When a press ram falls, each of its two cylinders draws up to 100 L/min from the tank through a pipe like this, and pushes oil back through it on the return; 600 are needed a year. Measured from the outer face of the tank's front wall and the pipe's axis there, a valve spigot of 42.4 mm lies in line and ends 140 mm outside; a hose of 42 mm bore, 130 mm long, joins it and needs 40 mm of grip at each end. Inside, the rear wall is 292 mm away, the floor 232 mm below the axis and the oil's surface about 55 mm above it, and the pipe's mouth must never draw air or make foam.

To stay clear of air and foam the mouth has to lie deep, so the pipe enters level and turns down. I bend it from S235 tube, 42.4 x 3.2 mm: the outside suits the hose, and the steel can be welded into the wall.

The level leg ends 90 mm outside the wall. That leaves 50 mm to the valve's spigot and 40 mm of grip at each end of the 130 mm hose, which takes up welding errors.

Inside, the pipe turns down 130 mm from the wall's outer face, with a bend radius of 106 mm, 2.5 diameters. Its mouth is 190 mm below the axis, so about 245 mm under the surface and 42 mm above the floor. The ring of space under the mouth, 3.14 x 36 x 42 = 4750 mm2, is over four times the bore's 1018 mm2, so the floor doesn't choke it. At 100 L/min the oil runs at 1.6 m/s.

The part in build123d (millimetres):

```python
"""Fill pipe. Its origin is the middle of its outer end, 90 outside the tank's front wall; y points out of the tank, z up.

The constants' y and z are the machine's: there the wall's outer face is y = 1140 and the pipe's axis z = 2065.
"""

from functools import cache
from build123d import *

PIPE_BEND = 2.5
FILL_PIPE = (42.4, 3.2)
DIP_Y = 1010
DIP_Z = 1875
FILL_END_Y = 1230
FILL_Z = 2065


def bent(points, radius, d, bore):
    """A tube or hose through these corners."""
    with BuildLine(mode=Mode.PRIVATE) as path:
        FilletPolyline(*points, radius=radius)
    with BuildSketch(Plane(origin=points[0], z_dir=Vector(points[1]) - Vector(points[0])), mode=Mode.PRIVATE) as section:
        Circle(d / 2)
        Circle(bore / 2, mode=Mode.SUBTRACT)
    sweep(section.sketch.face(), path.wire())


@cache
def make_pipe(route, d, wall):
    with BuildPart() as pipe:
        bent([Vector(p) - Vector(route[0]) for p in route], PIPE_BEND * d, d, d - 2 * wall)
    return pipe.part


FILL_ROUTE = (0, FILL_END_Y, FILL_Z), (0, DIP_Y, FILL_Z), (0, DIP_Y, DIP_Z)

result = make_pipe(FILL_ROUTE, *FILL_PIPE)
```
